The swivel of a small robot's trailing wheel needs a vertical pin that is fast in a wooden arm and turns in a plastic bush.

Heights are from the arm's upper face.
- Bush: 2.6 mm bore, from 1.0 to 10.8 mm up, with an 8 mm flange at its lower end. End play should be 0.1 mm.
- Retainer on top: an E-clip, DIN 6799 size 1.9, 0.5 mm thick.
- A battery holder slides past at 12.8 mm.
- Below: the arm's eye, 4 mm of plywood with a 5.1 mm hole. A sleeve nut, M3 × 0.5, comes up through it and must stop steel on steel against this part, 0.2 mm clear of the wood for epoxy. The nut is 5 mm long overall, and its upper 1.7 mm is bored plain at 3.1 mm.
- Load: 10 N upward, 41 mm to the rear.
- The wood should see no more than 4 MPa.
- Tightened with a common spanner.

The load bends the pin with 10 × 41 = 410 N mm. On a 2.5 mm journal that is 267 MPa, which C45 bears and a plastic pin would not.

The same moment presses on the wood, so the pin has a wide flange. At 13 mm across, the pressure is roughly 410/216 = 1.9 MPa, under half the limit. Turning the part from 13 mm hexagon bar gives this flange and the spanner flats together, with the corners turned off at 14 mm.

Only 1 mm is free between arm and bush. The flange takes 0.8 mm, and a 4 mm step takes the last 0.2 mm. Only that small step rubs on the bush's lower face, which keeps the swivel's friction low.

The clip's groove starts at 10.8 mm, level with the top of the bush, and is 0.6 mm wide. Its upper wall, at 11.4 mm, is what stops the pin from dropping, so the end play is 11.4 − 0.5 − 10.8 = 0.1 mm. A groove that started 0.1 mm above the bush would leave 0.2 mm, twice what is asked. The pin ends at 12.2 mm, 0.6 mm below the holder. Below the flange, a 3 mm stub 5 mm long carries the nut's thread, and the flange's flat underside is the nut's stop. The thread ends 1.3 mm short of the flange, inside the nut's plain mouth, so its run-out does not hold the nut off.

CAD program (CadQuery, mm):

```python
"""Pivot bolt. The flange bears on the arm at z = 0; only the small step on it rubs on the bush."""

import math

import cadquery as cq

DECK_Z = 10
SHAFT_D = 2.5
LEAD_IN = 0.3
ARM_SIDE = 6
ARM_Z = 2.4
CLIP_GROOVE_D = 1.9
CLIP_T = 0.5
CLIP_PLAY = 0.1
CLIP_LAND = 0.8
EYE_T = 4
GLUE_LINE = 0.2
PIVOT_THREAD_D = 3
FLANGE_AF, FLANGE_D, FLANGE_T, THRUST_D, THRUST_T = 13, 14, 0.8, 4, 0.2
BUSH_L = 9.2
PIVOT_FLOAT = 0.1
ARM_TOP = ARM_Z + ARM_SIDE
BUSH_TOP = DECK_Z + BUSH_L
SLEEVE_L = EYE_T + GLUE_LINE
STUB_L = SLEEVE_L + FLANGE_T
PIVOT_GROOVE = BUSH_TOP + PIVOT_FLOAT - CLIP_PLAY - ARM_TOP  # the upper wall sets the float, so the clip's play is taken off below
PIVOT_TOP = PIVOT_GROOVE + CLIP_T + CLIP_PLAY + CLIP_LAND


def clip_groove(z):
    """The ring an E-clip's groove takes out of the 2.5 mm rod, from z upward."""
    return (
        cq.Workplane("XY", origin=(0, 0, z))
        .circle(SHAFT_D)
        .circle(CLIP_GROOVE_D / 2)
        .extrude(CLIP_T + CLIP_PLAY)
    )


def flange():
    """Hexagon bar with its corners turned off, for a 13 mm spanner."""
    across_corners = FLANGE_AF / math.cos(math.pi / 6)
    bar = cq.Workplane("XY").polygon(6, across_corners).extrude(FLANGE_T)
    return bar.intersect(cq.Workplane("XY").circle(FLANGE_D / 2).extrude(FLANGE_T))


bolt = flange().union(cq.Workplane("XY").circle(PIVOT_THREAD_D / 2).extrude(-STUB_L))
for d, top in ((THRUST_D, FLANGE_T + THRUST_T), (SHAFT_D, PIVOT_TOP)):
    bolt = bolt.union(cq.Workplane("XY").circle(d / 2).extrude(top))
bolt = bolt.faces("<Z or >Z").edges().chamfer(LEAD_IN)

result = bolt.cut(clip_groove(PIVOT_GROOVE))
```
